- Needed: 100,000 a year of the handle through which three fingers work one blade of a pair of tailor's scissors.
- Sizes in mm from the pivot axis, tips towards +y, scissors shut, blades meeting at z = 0.
- Fingers: together 60 wide and 15 thick, in a soft lining. They push 150 N towards +x at about y = -75.
- Steel to grip: z = -2.3 to 0. It runs down from the pivot with its +x edge through (19, -73), and ends as a prong 3 wide at (18, -91). A spur reaches (-9, -35), with a hole 3 across at (-1.5, -32).
- The other blade's shank passes just above z = 0. Its near edge runs from (-1, -26) to (8, -36) and must stay clear.
- The other handle meets this one at (20.7, -71) to end the stroke. Its loop begins at x = 24 for y = -86, and skin between the two must be safe.
- Long sessions, damp hands.

Three fingers need a long loop, and the squeeze must reach the steel without loosening it. I mould polypropylene over the tang. It encloses the prong and the spur, and it fills the 3 mm hole.

The web is 4.9 mm thick, 1.3 mm over each face of the steel. The loop round the fingers is 11 mm thick. Inside it, a rib 1 mm high holds the lining. The faces have draft both ways from z = 0, where the mould parts.

On the -x side the web runs up over the spur into a pointed horn. The horn's slanted edge follows the other shank about 1 mm away when shut.

The stop is a bump with a flat face at x = 20.7. Steel lies 1.8 mm behind it, which fixes its place as the plastic cools. In front of the bump the shank's +x edge stays bare. Behind it the outline curves back and leaves a gap of about 4 mm to the other loop.

The model, in FreeCAD:

```python
"""Finger handle."""

import math
import FreeCAD as App
import Part
from FreeCAD import Vector

BLADE_T = 2.3  # ground from 2.5 strip
HEEL = (-8.1, -12)
FINGER_SHANK = (7.6, -9)
FINGER_TANG = [(19, -73, 2), (16.6, -78.5, 6), (17.3, -85, 20), (19.4, -90.5, 1.4), (16.4, -91.8, 1.4), (13.2, -83.5, 20),
               (8.8, -52, 30), (4, -41, 12), (-9.5, -35.5, 1.5), (-4, -24.5, 3)]  # backs the stop and the rear fingers
FINGER_KEY = (-1.5, -32)
KEY_D = 3
STOP_X, STOP_Y, STOP_L = 20.7, -71, 16  # where bump and pad meet, and the length over which they are flattened
BUMP_X = STOP_X + 0.4
FINGER_WEB = [(-6, -20.8), (-6.8, -24.5), (-8.5, -30.5), (-16.5, -35), (-23.5, -46), (-26, -64), (-21, -86.5), (-14, -105),
              (0.5, -118.5), (13, -119), (23, -111), (25.5, -101.5), (20.5, -90), (17, -80.5), (19.5, -77), (BUMP_X, -74),
              (BUMP_X, -71), (BUMP_X, -68), (18, -66), (15, -64.5), (13.5, -60.5), (10, -50.5), (9, -43.5), (9.5, -40.5),
              (7.5, -38), (-3.2, -25)]
FINGER_SEAM = [(-17.5, -85), (-12, -101.5), (-0.5, -113.5), (8.5, -115), (17, -111), (21, -99), (13, -89.5), (10.5, -74),
               (8, -54.5), (2, -41.5), (-5.5, -37.5), (-15, -40.5), (-20, -51), (-22.5, -67)]
COVER = 1.3  # plastic on each face of the tang
WEB_ROUND = 1  # how far the web's rounded edge falls back
LOOP_H = 5.5  # half the thickness over the loops
BEAD_W, BEAD_TOP = 2.1, 0.6  # the raised bead round the liner: at its foot, and its flat top
RIB_H, RIB_W, RIB_FOOT = 1, 6, 8  # keys the liner in the loop, and keeps it off the tang
DRAFT, STOP_DRAFT = 2, 1  # in the loop and on the stops


def finger_tang():
    """The part of the finger blade below its heel, with the hole for the key."""
    corners = [FINGER_SHANK] + [p[:2] for p in FINGER_TANG] + [HEEL]
    heel, last = Vector(*HEEL), Vector(*FINGER_SHANK)
    outline = [Part.LineSegment(heel, last)]
    for before, (x, y, r), after in zip(corners, FINGER_TANG, corners[2:]):
        corner = Vector(x, y, 0)
        u = (Vector(*before) - corner).normalize()
        v = (Vector(*after) - corner).normalize()
        half = u.getAngle(v) / 2
        start, end = (corner + d * (r / math.tan(half)) for d in (u, v))
        middle = corner + (u + v).normalize() * (r / math.sin(half) - r)
        outline += [Part.LineSegment(last, start), Part.Arc(start, middle, end)]
        last = end
    outline.append(Part.LineSegment(last, heel))
    face = Part.Face(Part.Wire([piece.toShape() for piece in outline]))
    key = Part.makeCylinder(KEY_D / 2, BLADE_T, Vector(*FINGER_KEY, -BLADE_T))
    return face.extrude(Vector(0, 0, -BLADE_T)).cut(key)


def inset(points, by):
    """Control points moved inward."""
    p = [Vector(*q) for q in points]
    along = [(b - a).normalize() for a, b in zip(p, p[1:] + p[:1])]
    normals = [Vector(-d.y, d.x, 0) for d in along]
    return [q + (m + n) * (by / (1 + m.dot(n))) for q, m, n in zip(p, normals[-1:] + normals, normals)]


def section(points, z):
    """The closed cubic B-spline of the control points, at height z."""
    poles = [Vector(q.x, q.y, z) for q in points]
    knots = [float(i) for i in range(len(poles) + 1)]
    spline = Part.BSplineCurve()
    spline.buildFromPolesMultsKnots(poles, [1] * len(knots), knots, True, 3)
    return Part.Wire([spline.toShape()])


def crown(fullness):
    """Rows (fall back, rise), each from 0 to 1, of a rounded edge that leaves the parting with draft. Fullness 2 is an ellipse."""
    turns = [math.radians(a) for a in (0, 4, 13, 26, 41, 56, 68, 78)]
    rows = [(1 - math.cos(a) ** (2 / fullness), math.sin(a) ** (2 / fullness)) for a in turns]
    return [((back + 0.1 * rise) / (rows[-1][0] + 0.1 * rows[-1][1]), rise / rows[-1][1]) for back, rise in rows]


def solid_handle(web, seam):
    """Web, bead and flat stop face, with the loop still filled."""
    lean = LOOP_H * math.tan(math.radians(STOP_DRAFT))
    halves = []
    for high in (-(BLADE_T + COVER), COVER):
        rows = [section(inset(web, WEB_ROUND * back), high * rise) for back, rise in crown(3)]
        halves.append(Part.makeLoft(rows, True, False, False, 8))
    for high in (LOOP_H, -LOOP_H):
        rows = [section(inset(seam, (BEAD_W - BEAD_TOP) * back - BEAD_W), high * rise) for back, rise in crown(4)]
        halves.append(Part.makeLoft(rows, True, False, False, 8))
    body = halves[0]
    for half in halves[1:]:
        body = body.fuse(half)
    profile = [(-lean, LOOP_H), (1, LOOP_H), (1, -LOOP_H), (-lean, -LOOP_H), (0, 0), (-lean, LOOP_H)]
    outline = Part.makePolygon([Vector(STOP_X + x, STOP_Y - STOP_L / 2, z) for x, z in profile])
    stop = Part.Face(outline).extrude(Vector(0, STOP_L, 0))
    return body.cut(stop)


def loop_room(seam):
    """The room in the loop, with draft to both sides and a rib round its middle."""
    lean = math.tan(math.radians(DRAFT))
    half = [(lean * (LOOP_H - z) + rib, z) for rib, z in ((RIB_H, 0), (RIB_H, RIB_W / 2), (0, RIB_FOOT / 2), (0, LOOP_H))]
    rows = [(by, -z) for by, z in half[:0:-1]] + half
    return Part.makeLoft([section(inset(seam, by), z) for by, z in rows], True, True)


body, room = solid_handle(FINGER_WEB, FINGER_SEAM), loop_room(FINGER_SEAM)

result = body.cut(room).cut(finger_tang()).removeSplitter()
Part.show(result)
```
